This is the body of the air cylinder that drives a vacuum gate valve; 60 are needed a year. Heights are from the valve's bonnet plate, radii from the shaft axis.

- Plate: 150 °C in a bake, with four M10 threads 11.5 mm deep on a 126 mm circle. A heat-insulating ring 141 × 82 × 6 mm lies on it; the housing may touch only the ring.
- Bellows: 76 mm across, rising with its clip to 122 mm. The air round it must stay at atmospheric pressure, also as it moves or if the shaft's seal leaks.
- Shaft: 20 mm, in two press-fit bushes of 25 mm with 31 mm collars. They fill a bore from 126 to 208 mm, with a seal between them.
- Piston: 125 mm bore, resting on a floor at 208 mm. Its seal comes down to 220 mm.
- Cap: seats at 332 mm, with a 10 mm spigot and six M5 screws on a 137 mm circle.
- At the back: a G1/8 port for the piston's underside, and two magnetic switches centred at 210.5 and 295 mm, each on two M3 screws 28 mm apart.
- Air: 6.9 bar, or 8.5 kN on the piston.

Cylinder, shaft guide and foot share one axis, so they are turned in one piece from 6061-T6. It is light, and being non-magnetic it lets the switches sense the piston's magnet. It is hard anodised, with the fits masked.

- **Foot:** its recess is 5 mm deep over the 6 mm ring, so the rim stays 1 mm off the hot plate.
- **Waist:** at 100 mm it leaves room for the M10 heads beside it and under the barrel. Round the 82 mm bellows room the wall is 9 mm: 8,470 / 2,573 = 3.3 MPa.
- **Barrel:** 150 mm outside gives a 12.5 mm wall, which holds the M5 threads with 3.5 mm left to the bore below its lead-in.
- **Flat at the back:** 71.5 mm from the axis, it seats the fitting and switches. Behind the 6 mm deep switch threads 3.8 mm remains: 0.69 × 62.5 / 3.8 = 11 MPa.
- **Lower port:** centred at 215 mm, it ends just below the resting seal.
- **Vent:** a 4 mm hole at the back, 115 mm up, joins the bellows room to the open air.
- **Lead-ins:** 1.5 mm at the cylinder's mouth for the seals, 1 mm at the upper bush.

The model, in FreeCAD:

```python
"""Housing."""

import math

import FreeCAD as App
import Part
from FreeCAD import Vector

EDGE, LEAD = 0.5, 1.5  # broken edges; lead-ins for seals
BOLT = 10
CLEAR = {3: 3.4, 4: 4.5, 5: 5.5, 8: 9, 10: 11}  # clearance holes
BARREL_D = 150
ACTUATOR_H = 350
CAP_T = 18
FOOT_D, FOOT_T, FOOT_CIRCLE = 146, 16, 126
INSULATOR_T = 6
FOOT_GAP = 1
FOOT_RECESS_D = 142
WAIST_D, WAIST_H, SHOULDER_H, SHOULDER_R, WAIST_R, FOOT_R = 100, 55, 88, 45, 10, 3
HOUSING_H = ACTUATOR_H - CAP_T
CYLINDER_D, STROKE, CYLINDER_Z, ROOM_D, ROOM_H = 125, 76.5, 208, 82, 126
GUIDE_OD = 25
GUIDE_LEAD = 1
PAD_Y, PAD_Z, AIR_X, AIR_Z = 71.5, 180, 11, 215  # flat and lower port at the back
AIR_THREAD = 9.73
VENT_D = 4
VENT_Z = 115
SWITCH_X = 12
SWITCH_HOLES = 28
SWITCH_TAP = 6
SWITCH_LEAD = 4
CAP_CIRCLE = 137
CAP_TAP = 12
HUB_H = 4
MAGNET_T = 5
SWITCH_Z = [CYLINDER_Z + HUB_H + MAGNET_T / 2 + lift for lift in (-SWITCH_LEAD, STROKE + SWITCH_LEAD)]
FOOT_BOLTS = [(FOOT_CIRCLE / 2 * x, FOOT_CIRCLE / 2 * y) for x, y in ((1, 0), (0, 1), (-1, 0), (0, -1))]


def rims(part, d):
    """The circular edges of one diameter."""
    return [e for e in part.Edges if isinstance(e.Curve, Part.Circle) and abs(2 * e.Curve.Radius - d) < 0.001]


def rounded(before, corner, after, radius):
    """The arc that rounds a corner of the profile."""
    a = (before - corner).normalize()
    b = (after - corner).normalize()
    half = a.getAngle(b) / 2
    inward = (a + b).normalize()
    reach = radius / math.tan(half)
    middle = corner + inward * (radius / math.sin(half) - radius)
    return Part.Arc(corner + a * reach, middle, corner + b * reach).toShape()


points = [Vector(x, 0, z) for x, z in (
    (0, FOOT_GAP), (FOOT_D / 2, FOOT_GAP), (FOOT_D / 2, FOOT_T), (WAIST_D / 2, FOOT_T), (WAIST_D / 2, WAIST_H),
    (BARREL_D / 2, SHOULDER_H), (BARREL_D / 2, HOUSING_H), (0, HOUSING_H))]
radii = {3: FOOT_R, 4: WAIST_R, 5: SHOULDER_R}

edges = []
last = points[0]
for i in range(1, len(points)):
    if i in radii:
        arc = rounded(points[i - 1], points[i], points[i + 1], radii[i])
        start, end = arc.valueAt(arc.FirstParameter), arc.valueAt(arc.LastParameter)
        edges += [Part.LineSegment(last, start).toShape(), arc]
        last = end
    else:
        edges.append(Part.LineSegment(last, points[i]).toShape())
        last = points[i]
edges.append(Part.LineSegment(last, points[0]).toShape())

side = Part.Face(Part.Wire(edges))
housing = side.revolve(Vector(0, 0, 0), Vector(0, 0, 1), 360)
if housing.ShapeType != "Solid":
    housing = housing.Solids[0]

housing = housing.cut(Part.makeCylinder(FOOT_RECESS_D / 2, INSULATOR_T))
housing = housing.cut(Part.makeCylinder(ROOM_D / 2, ROOM_H))
housing = housing.cut(Part.makeCylinder(CYLINDER_D / 2, HOUSING_H - CYLINDER_Z, Vector(0, 0, CYLINDER_Z)))
housing = housing.cut(Part.makeCylinder(GUIDE_OD / 2, HOUSING_H))

housing = housing.makeChamfer(LEAD, [max(rims(housing, CYLINDER_D), key=lambda e: e.CenterOfMass.z)])
housing = housing.makeChamfer(GUIDE_LEAD, [max(rims(housing, GUIDE_OD), key=lambda e: e.CenterOfMass.z)])
housing = housing.makeChamfer(EDGE, rims(housing, FOOT_D))

for x, y in FOOT_BOLTS:
    housing = housing.cut(Part.makeCylinder(CLEAR[BOLT] / 2, FOOT_T, Vector(x, y, 0)))

for i in range(6):
    angle = math.radians(60 * i)
    place = Vector(CAP_CIRCLE / 2 * math.cos(angle), CAP_CIRCLE / 2 * math.sin(angle), HOUSING_H - CAP_TAP)
    housing = housing.cut(Part.makeCylinder(5 / 2, 2 * CAP_TAP, place))

housing = housing.cut(Part.makeBox(BARREL_D, BARREL_D, HOUSING_H, Vector(-BARREL_D / 2, PAD_Y, PAD_Z)))

BACK = Vector(0, 1, 0)
air_depth = BARREL_D - CYLINDER_D
housing = housing.cut(Part.makeCylinder(AIR_THREAD / 2, 2 * air_depth, Vector(-AIR_X, PAD_Y - air_depth, AIR_Z), BACK))
for z in SWITCH_Z:
    for dz in (-SWITCH_HOLES / 2, SWITCH_HOLES / 2):
        place = Vector(SWITCH_X, PAD_Y - SWITCH_TAP, z + dz)
        housing = housing.cut(Part.makeCylinder(3 / 2, 2 * SWITCH_TAP, place, BACK))
housing = housing.cut(Part.makeCylinder(VENT_D / 2, BARREL_D, Vector(0, 0, VENT_Z), BACK))

result = housing
Part.show(result)
```
